Needed, 100,000 a year: the plate that carries a dial gauge's whole movement and holds the upper pivots of its gears. Positions are in millimetres from the pinion's axis. The pinion's 2.03 mm shaft passes through at (0, 0) on its way to the pointer, and the sector's 2.03 mm pivot is at (-17.15, 9.90). Pillars with 2.4 mm tenons are riveted in at (6.19, -3.58) and (-5.58, 13.65); each tenon is 1 mm long from its shoulder to its rivet head, which is 3.5 mm across and 0.7 mm high. The plate rests on a 12 mm square block centred at (0, 26.5), with two M2 screws at (±3.5, 23) whose heads are 1.6 mm high. The dial is 3.3 mm above the block. A pressure tube's moving tip works at the plate's own height, left of x = -15 and below y = 1. The rivet that joins the tube's link to the sector, 1.9 mm across, swings round the sector's pivot from (-23.0, 11.1) to (-23.0, 8.7). Its top is level with the plate's underside and it is closed from above with the plate in place, so the plate must not cover it. Nothing else limits the plate within 29 mm of the origin. Forces are a few newtons.

The movement hangs from the block, so this plate needs an arm as well as room for the bearings. The arm is 14 mm wide and covers the near half of the block, 6 mm deep, which gives both screws a firm seat. Its right side runs into the main part in a 20 mm curve, without a sharp inner corner.

Brass C260, 1 mm thick, suits the pillars' tenons and oiled pivots. With the screw heads it stands 2.6 mm high, which leaves 0.7 mm under the dial. All six holes are punched in one stroke, so the gears' spacing is set by the tool. Pivots and screws share a 2.1 mm hole; the tenons have 2.5 mm.

The lower edge lies on the slanting line through (-23.5, 9.6) and (18, -14.5), with rounded ends. It keeps over 2 mm of metal outside the holes and stays nearly 5 mm away from the tube's tip. The rounded left end passes 0.8 mm from the link's rivet.

The part in FreeCAD (millimetres):

```python
"""Upper plate."""

from math import cos, radians, sin

import FreeCAD as App
import Part
from FreeCAD import Vector

RISER_Y = -31.5
GAUGE_Y = -58
SOCKET_Y = RISER_Y - GAUGE_Y
MODULE = 0.3
PINION_TEETH = 12
SECTOR_TEETH = 120
SECTOR_CUT = 15
PLATE_T = 1
PIVOT_HOLE = 2.1
PILLAR_D = 4
TENON_HOLE = 2.5
ARBOR_ANGLE = 150
SECTOR_STOP = 16
HAIR_WIRE = 0.15
HAIR_SEAT = 2.8
HAIR_RADII = [(HAIR_SEAT + HAIR_WIRE) / 2, *[2 + 0.3 * k for k in range(12)]]
HAIR_HOOK = (PILLAR_D + HAIR_WIRE) / 2


def polar(r, angle):
    return Vector(r * cos(radians(angle)), r * sin(radians(angle)), 0)


ARBOR = polar(MODULE * (PINION_TEETH + SECTOR_TEETH) / 2, ARBOR_ANGLE)
HAIR_END = HAIR_RADII[0] + 2 * (sum(HAIR_RADII[1::2]) - sum(HAIR_RADII[::2]))
STOP_ANGLE = ARBOR_ANGLE + 180 + SECTOR_STOP + SECTOR_CUT * 180 / SECTOR_TEETH
PILLARS = [polar(HAIR_END - HAIR_HOOK, ARBOR_ANGLE), ARBOR + polar(12, STOP_ANGLE) + polar(PILLAR_D / 2, STOP_ANGLE + 90)]
PLATE_SCREWS = [Vector(x, SOCKET_Y - 3.5, 0) for x in (-3.5, 3.5)]

corners = [(-23.5, 9.6, 3.5), (18, -14.5, 3.5), (7, 8, 20), (7, SOCKET_Y, 3), (-7, SOCKET_Y, 3)]

points = [Vector(x, y, 0) for x, y, _ in corners]
outline = Part.makePolygon(points + points[:1])
plate = Part.Face(outline).extrude(Vector(0, 0, PLATE_T))
for x, y, radius in corners:
    middle = Vector(x, y, PLATE_T / 2)
    edge = min(plate.Edges, key=lambda e: e.CenterOfMass.distanceToPoint(middle))
    plate = plate.makeFillet(radius, [edge])

for d, places in ((PIVOT_HOLE, [Vector(0, 0, 0), ARBOR, *PLATE_SCREWS]), (TENON_HOLE, PILLARS)):
    for place in places:
        plate = plate.cut(Part.makeCylinder(d / 2, PLATE_T, place))

result = plate
Part.show(result)
```
